- Front end of one bolt cutter handle, between hand and jaw.
- Datum: the axis of the centre bolt, on the tool's mid-plane. x runs outward, y toward the hand.
- Centre bolt at (0, 0): it also passes through the other handle's ear, 6 mm thick with a radius of 6.8 mm.
- Tail bolt at (20, -4): it also passes through the jaw's tail, of the same thickness and radius.
- Both bolts are 7.9 mm thick, with 13.1 mm from head to nut.
- Tube: mild steel, 16 mm outside and 12 mm inside. It starts at (19, 41.5), splayed 11° outward, and must never come off.
- Stops: closed, the other handle at (0, 33.5) with 1.8 kN; wide open, its link beside the tail bolt with 2.3 kN.
- Loads: 2.9 kN at the tail bolt, and 350 N inward from the hand at y = 175.
- Outdoor use; 50,000 a year.

One piece must hold two eyes, a stop and a tube, with thick and thin places side by side. That suits a drop forging in C45, with only the slot, bores and stop face machined, in one set-up so that they agree. Before that, the cheeks' outer faces must be coined to 13 mm, +0/−0.2, around both bores: the bolts leave only 0.1 mm of play there, while a forging's thickness varies by several tenths, and the nut would pinch a thick fork onto the eyes.

The front is a fork 13 mm thick with a 6.2 mm slot, which leaves cheeks of 3.4 mm and puts both bolts in double shear. The slot's floor runs parallel to the line of the two bolts, 8 mm behind it, so it clears both 6.8 mm eyes alike.

For the tube there is an oval shank, 14.8 × 8.8 mm and 23 mm long, followed by a 10 mm taper. Its girth is 5% more than that of the bore, so the tube grips all round. Two notches on each flat take the tube's wall. The long side lies in the plane of bending, where 350 N × 134 mm gives about 210 MPa.

Between fork and shank the panel is sunk to 6 mm to save steel.

The part in CadQuery (millimetres):

```python
"""Fixed head."""

from math import acos, atan2, cos, degrees, hypot, radians, sin, tan
import cadquery as cq

TAIL_X = 20
TOGGLE = 4  # the centre bolt stands this far behind the tail bolts
PIVOT_D, PLAY = 8, 0.1  # both bores, and their play on the bolts
BEARS = PLAY / 2  # a bore lies so far off its pin, which bears as in a cut: the edges close with the play taken up
DRAFT = 6
HEAD_T, WEB_T, EAR_R, BOSS_R = 13, 6, 6.8, 7.3
FORK_BORES = [(-BEARS, 0), (TAIL_X + BEARS, -TOGGLE)]
MOUTH_X, MOUTH_Y, MOUTH_R, SPLAY = 19, 41.5, 9.3, 11
SHANK_W, SHANK_H, SHANK_L = 14.8, 8.8, 23  # its girth is 5% over that of the tube's bore, so the tube grips all round
SHANK_LEAD, SHANK_TIP = 10, (11, 7)  # enters the round tube, and spreads it as it is pressed on
NOTCH_Y, NOTCH_R, NOTCH_DEPTH = (9, 17), 4, 0.6  # across each flat of the shank; the tube's wall is swaged into them
LUG_Y = 33.5
FORK = [(0, 0, EAR_R), (8.5, -9, -4.5), (TAIL_X, -TOGGLE, BOSS_R), (37.5, 6, -12), (22, 6.5, 3), (14, 8, 2.5), (5.5, 10.5, -4.5)]
SLOT_W, SLOT_DEPTH = 6.2, 8  # its floor lies parallel to the line of the two bolts
FIXED_NECK = [(18.5, 5, 7), (MOUTH_X + 0.5, MOUTH_Y, MOUTH_R), (-1, 24, -14.5)]
FIXED_WEB = [(13, 8, 3), (13.5, 40, 2), (5.5, 42.5, -5), (2.2, LUG_Y, 3), (7.5, 26, -3.8)]
PANEL = [(0, 12, 3), (14.5, 14, 4), (17.5, 33.5, 3), (0, 37, 3)]
LEDGE, LEDGE_Z = [(26.5, 13, 3), (34, 13, 3), (34, 30, 3), (28.5, 31, 3)], 3.5


def outline(arcs, z, inset):
    """The wire along a row of arcs and their common tangents, counter-clockwise, moved inwards by the inset."""
    arcs = [(x, y, r - inset) for x, y, r in arcs]
    lines = []
    for (x0, y0, r0), (x1, y1, r1) in zip(arcs, arcs[1:] + arcs[:1]):
        a = atan2(y1 - y0, x1 - x0) - acos((r0 - r1) / hypot(x1 - x0, y1 - y0))
        lines.append(((x0 + r0 * cos(a), y0 + r0 * sin(a)), (x1 + r1 * cos(a), y1 + r1 * sin(a))))
    path = cq.Workplane("XY", origin=(0, 0, z)).moveTo(*lines[0][0])
    for before, after in zip(lines, lines[1:] + lines[:1]):
        path = path.lineTo(*before[1]).tangentArcPoint(after[0], relative=False)
    return path.close().val()


def drafted(arcs, height, slope):
    """A block on the outline of the arcs, whose sides lean inwards by the slope."""
    wires = [outline(arcs, 0, 0), outline(arcs, height, height * tan(radians(slope)))]
    return cq.Workplane(obj=cq.Solid.makeLoft(wires, True))


def pad(arcs, height, edge):
    """What one forging die forms above the parting: drafted sides and a rounded top edge."""
    return drafted(arcs, height, DRAFT).faces(">Z").edges().fillet(edge)


def recess(arcs, floor, slope, corner):
    """The room of a forged recess: sloping walls and a rounded floor."""
    return drafted(arcs, 5, -slope).faces("<Z").edges().fillet(corner).translate((0, 0, floor))


def mouth(side):
    """Where a tube meets its head; +y runs along the tube."""
    return cq.Location((side * MOUTH_X, MOUTH_Y, 0), (0, 0, 1), -side * SPLAY)


def beyond(y):
    """The room past a drafted end at y."""
    return (
        cq.Workplane("XY")
        .box(100, 100, 100, centered=(True, False, True))
        .rotate((0, 0, 0), (1, 0, 0), DRAFT)
        .translate((0, y, 0))
    )


def seat():
    """The notched oval on which a tube sits."""
    oval = cq.Workplane("XZ", origin=(0, SHANK_L, 0)).slot2D(SHANK_W, SHANK_H).extrude(SHANK_L + 2)
    for y in NOTCH_Y:
        notches = (
            cq.Workplane("YZ")
            .pushPoints([(y, side * (SHANK_H / 2 + NOTCH_R - NOTCH_DEPTH)) for side in (1, -1)])
            .circle(NOTCH_R)
            .extrude(SHANK_W / 2, both=True)
        )
        oval = oval.cut(notches)
    return oval


def neck(arcs, side):
    """The upper half of a head's neck, with the shoulder and the shank for the tube."""
    shank = (
        cq.Workplane("XZ", origin=(0, SHANK_L, 0))
        .slot2D(SHANK_W, SHANK_H)
        .workplane(offset=-SHANK_LEAD)
        .slot2D(*SHANK_TIP)
        .loft(ruled=True)
        .union(seat())
        .intersect(cq.Workplane("XY").box(100, 100, 100, centered=(True, True, False)))
        .cut(beyond(SHANK_L + SHANK_LEAD))
    )
    return (
        pad(arcs, HEAD_T / 2, edge=4.5)
        .cut(cq.Workplane(obj=beyond(0).val().moved(mouth(side))))
        .union(cq.Workplane(obj=shank.val().moved(mouth(side))))
    )


def sink(body, room, edge):
    """Cuts a recess into the body and rounds its upper edge."""
    skins = body.shells().vals() + room.shells().vals()

    def rim(e):
        middle = cq.Vertex.makeVertex(*e.positionAt(0.5).toTuple())
        return e.BoundingBox().zmax > HEAD_T / 2 - 0.5 and all(middle.distance(skin) < 1e-3 for skin in skins)

    return body.cut(room).edges().filter(rim).fillet(edge)


def fixed_head_forging():
    head = sink(neck(FIXED_NECK, 1), recess(LEDGE, LEDGE_Z, slope=20, corner=1.5), 1)
    head = head.union(pad(FORK, HEAD_T / 2, edge=1.2)).union(pad(FIXED_WEB, WEB_T / 2, edge=1.8))
    head = sink(head, recess(PANEL, WEB_T / 2, slope=20, corner=2), 0.6)
    return head.mirror("XY", union=True)


slot = (
    cq.Workplane("XY")
    .box(80, 30, SLOT_W)
    .translate((0, SLOT_DEPTH - 15, 0))
    .rotate((0, 0, 0), (0, 0, 1), -degrees(atan2(TOGGLE, TAIL_X)))
)
lug_face = cq.Workplane("XY").box(10, 12, HEAD_T).translate((-5, LUG_Y, 0))  # face of the stop lug
bores = cq.Workplane("XY").pushPoints(FORK_BORES).circle(PIVOT_D / 2).extrude(HEAD_T, both=True)

result = fixed_head_forging().cut(slot).cut(lug_face).cut(bores)
```
